A ratchet handle needs two stiff cheeks, one each side of a plastic core. Each carries the ratchet's hub and pawl pivot and takes the hand's load. Datum: the hub axis, x = 0.

The hub's journal is 26 mm, and its toothed wheel, 32.2 mm across, must be held in between the cheeks. The pawl pivot's end is 6 mm, at x = 24.5. Three 6 mm rivets sit at x = 60, 115 and 150. All lie on one centreline.

The handle round the cheek is 40 mm wide at the head, 22.8 mm from x = 32.5 to 98, and ends at x = 180. A flange turning next to the cheek limits its thickness to 3.3 mm. The hand pulls 250 N at x = 140, shared by the two cheeks, and the pawl puts 1.3 kN on each pivot hole. Damp workshop, bare hands. 40,000 a year, two per handle.

All the holes lie on one line, so a flat strip symmetric about it serves both sides, and one die makes all 40,000. It is 3 mm C45, pierced and blanked, hardened, tumbled to take off the edges and nickel plated against damp.

The head has an 18.2 mm radius. It covers the wheel's teeth by 2.1 mm and leaves 5 mm of steel round the bore. That bore is 26.25 mm, which gives a punched hole some play on the journal.

From the head the outline tapers to 19 mm at x = 32.5, where the bending stress is highest: 125 N x 107.5 mm over 180 mm³ is about 75 MPa. The strip runs on to x = 162, past the middle of the hand, so the plastic does not have to carry the bending. The four small holes are 6.2 mm, and the pivot bears on its hole with 1,300 / 18, about 72 MPa.

The model, in CadQuery:

```python
"""Side plate."""

import math
import cadquery as cq

NUT_D = 26
HUB_D = NUT_D
SIDE_T, SIDE_W, SIDE_HEAD_R, SIDE_NECK, SIDE_END = 3, 19, 18.2, 32.5, 162
SIDE_BORE, RIVET_HOLE = HUB_D + 0.25, 6.2
RIVETS, PIVOT_AT = (60, 115, 150), 24.5


def head_line(radius, neck_y):
    """Where the taper from the neck touches the round head."""
    angle = math.atan2(neck_y, SIDE_NECK) + math.acos(radius / math.hypot(SIDE_NECK, neck_y))
    return radius * math.cos(angle), radius * math.sin(angle)


half = SIDE_W / 2
touch, end = head_line(SIDE_HEAD_R, half), SIDE_END - SIDE_W / 2

side = (
    cq.Workplane("XY")
    .moveTo(*touch)
    .threePointArc((-SIDE_HEAD_R, 0), (touch[0], -touch[1]))
    .lineTo(SIDE_NECK, -half)
    .lineTo(end, -half)
    .threePointArc((end + half, 0), (end, half))
    .lineTo(SIDE_NECK, half)
    .close()
    .extrude(SIDE_T)
    .edges("|Z")
    .filter(lambda e: abs(e.Center().x - SIDE_NECK) < 0.01)
    .fillet(5)
)

side = (
    side.faces(">Z")
    .workplane(origin=(0, 0, SIDE_T))
    .hole(SIDE_BORE)
    .faces(">Z")
    .workplane(origin=(0, 0, SIDE_T))
    .pushPoints([(x, 0) for x in (PIVOT_AT, *RIVETS)])
    .hole(RIVET_HOLE)
)

result = side
```
